- Body of a servo motor: holds the stator and joins two end pieces, at z = 0 (front) and z = 89. The axis is z, y is up.
- Stator: 76.09 mm across (+0.02), 45 long, front end at z = 22. It passes on 7.16 N m and reaches 98 °C. A 2.2 groove in its back, at 80° from x, must be clocked.
- End spigots: 74.96 front, 75.96 rear, 5.5 long. Their O-rings are 0.6 larger in diameter than the bores.
- M3 screws run the full length at (±22, ±36); others enter 3 mm from the rear at (±36, ±22).
- Both end pieces have a 2.2 locating hole at (37, −16).
- M6 heads, 10 across, on a 90 circle at 45°, are driven from behind.
- On top, at y = 40: a cable box with M2.5 screws at x ±8.3, z 71.75; an M3 earth screw at x 5.7, z 80; a plug 9.85 × 6.7 passes inward at x −3, z 79.7.
- 50,000 a year.

Everything outside the bore runs straight from end to end, so I extrude the section in 6063-T6. Its eight 3.6 mm channels then need no deep drilling.

The section is a cross of two 52 mm bars on a 79 mm circle. The circle clears the M6 heads by 0.5 mm, and the bars hold the screws outside the stator.

The bore is 76 JS6, 0.08 to 0.12 mm under the stator. Heating by 78 K takes back about 0.065 mm, so it still grips. The wall is 2 mm at the flats and 1.5 mm at the corners, which are highly stressed at the tightest fit.

In front the bore narrows to 75 mm; this 0.5 mm shoulder stops the stator at z = 22. Both mouths open by 1.2 mm in diameter, so the O-rings enter unhurt. A 2 mm hole at 80° takes the clocking pin, and a window of 11.6 × 7.8 mm passes the plug.

CAD program (CadQuery, mm):

```python
"""Housing."""

from math import cos, hypot, radians, sin
import cadquery as cq

FRAME, BAR, BODY_D, EDGE_R, ROOT_R = 80, 52, 79, 2, 3  # the circle clears the heads of the M6 mounting screws by 0.5
HALF = FRAME / 2
HOUSING_AT = 8
SHIELD_AT = 97
HOUSING_L = SHIELD_AT - HOUSING_AT
CORNER_IN, CORNER_OUT = 22, 36
TIE_SPOTS = [(i * CORNER_IN, j * CORNER_OUT) for i in (1, -1) for j in (1, -1)]
COVER_SPOTS = [(y, x) for x, y in TIE_SPOTS]
DOWEL_SPOT = (37, -16)
DOWEL_D = 2
DOWEL_L = 8
DOWEL_PROUD = 3
CHANNEL_D = 3.6
END_BORE = 75
STATOR_BORE = 76
RING_LEAD, RING_LEAD_L = 0.6, 1.3  # a bore's mouth is 1.2 wider than the bore, a ring in its groove 0.6
TEETH = 12
STACK_AT = 30
TOOTH_STEP, FIRST_TOOTH = 360 / TEETH, 50  # degrees from x; the clocking pin enters the groove behind the second tooth, at 80
TOOTH_ANGLES = [FIRST_TOOTH + TOOTH_STEP * k for k in range(TEETH)]
STATOR_PIN_ON = 36.4
STATOR_PIN_L = 4
STATOR_PIN_AT = 72.5
STATOR_PIN_ANGLE = TOOTH_ANGLES[1]
PHASE_SPOT = (-3, 27)
POWER_BOX_AT = 66
POWER_BOX_L = 27.5
BOX_SCREW_X = 8.3
BOX_SCREW_AT = POWER_BOX_AT + POWER_BOX_L / 2
OUTLET_AT = 87.5
OUTLET_W = 11.6
OUTLET_L = 7.8
OUTLET_R = 2
EARTH_X = 5.7
EARTH_AT = 88


def polar(r, angle):
    return r * cos(radians(angle)), r * sin(radians(angle))


def body(length):
    """The body's outline: bars that stand on a circle."""
    return (
        cq.Workplane("XY").circle(BODY_D / 2).extrude(length)
        .union(cq.Workplane("XY").rect(FRAME, BAR).extrude(length))
        .union(cq.Workplane("XY").rect(BAR, FRAME).extrude(length))
        .edges("|Z").filter(lambda e: hypot(e.Center().x, e.Center().y) < HALF)
        .fillet(ROOT_R)
        .edges("|Z").filter(lambda e: hypot(e.Center().x, e.Center().y) > hypot(HALF, BAR / 2) - 0.1)
        .fillet(EDGE_R)
    )


SHOULDER_Z = STACK_AT - HOUSING_AT
HOUSING_BORE = [(STATOR_BORE / 2 + RING_LEAD, HOUSING_L), (STATOR_BORE / 2, HOUSING_L - RING_LEAD_L), (STATOR_BORE / 2, SHOULDER_Z),
                (END_BORE / 2, SHOULDER_Z), (END_BORE / 2, RING_LEAD_L), (END_BORE / 2 + RING_LEAD, 0)]

bore = (
    cq.Workplane("XZ")
    .polyline([(0, HOUSING_L), *HOUSING_BORE, (0, 0)]).close()
    .revolve(360, (0, 0, 0), (0, 1, 0))
)
channels = cq.Workplane("XY").pushPoints(TIE_SPOTS + COVER_SPOTS).circle(CHANNEL_D / 2).extrude(HOUSING_L)

dowel_depth = DOWEL_L - DOWEL_PROUD + 1
foot_dowel = cq.Workplane("XY").moveTo(*DOWEL_SPOT).circle(DOWEL_D / 2).extrude(dowel_depth)
head_dowel = foot_dowel.translate((0, 0, HOUSING_L - dowel_depth))

side = cq.Workplane("XZ", origin=(0, HALF, 0))
box_screws = (
    side.pushPoints([(x, BOX_SCREW_AT - HOUSING_AT) for x in (-BOX_SCREW_X, BOX_SCREW_X)])
    .circle(2.5 / 2).extrude(HALF / 4)
)
earth_screw = (
    cq.Workplane("XZ", origin=(EARTH_X, HALF, EARTH_AT - HOUSING_AT))
    .circle(3 / 2).extrude(HALF / 4)
)
outlet = (
    cq.Workplane("XZ", origin=(PHASE_SPOT[0], HALF, OUTLET_AT - HOUSING_AT))
    .rect(OUTLET_W, OUTLET_L).extrude(HALF / 4)
    .edges("|Y").fillet(OUTLET_R)
)
stator_pin = (
    cq.Workplane(cq.Plane(
        origin=(*polar(STATOR_PIN_ON, STATOR_PIN_ANGLE), STATOR_PIN_AT - HOUSING_AT),
        xDir=(0, 0, 1),
        normal=(*polar(1, STATOR_PIN_ANGLE), 0),
    ))
    .circle(DOWEL_D / 2).extrude(2 * STATOR_PIN_L)
)

result = (
    body(HOUSING_L)
    .cut(bore)
    .cut(channels)
    .cut(foot_dowel)
    .cut(head_dowel)
    .cut(box_screws)
    .cut(earth_screw)
    .cut(outlet)
    .cut(stator_pin)
)
```
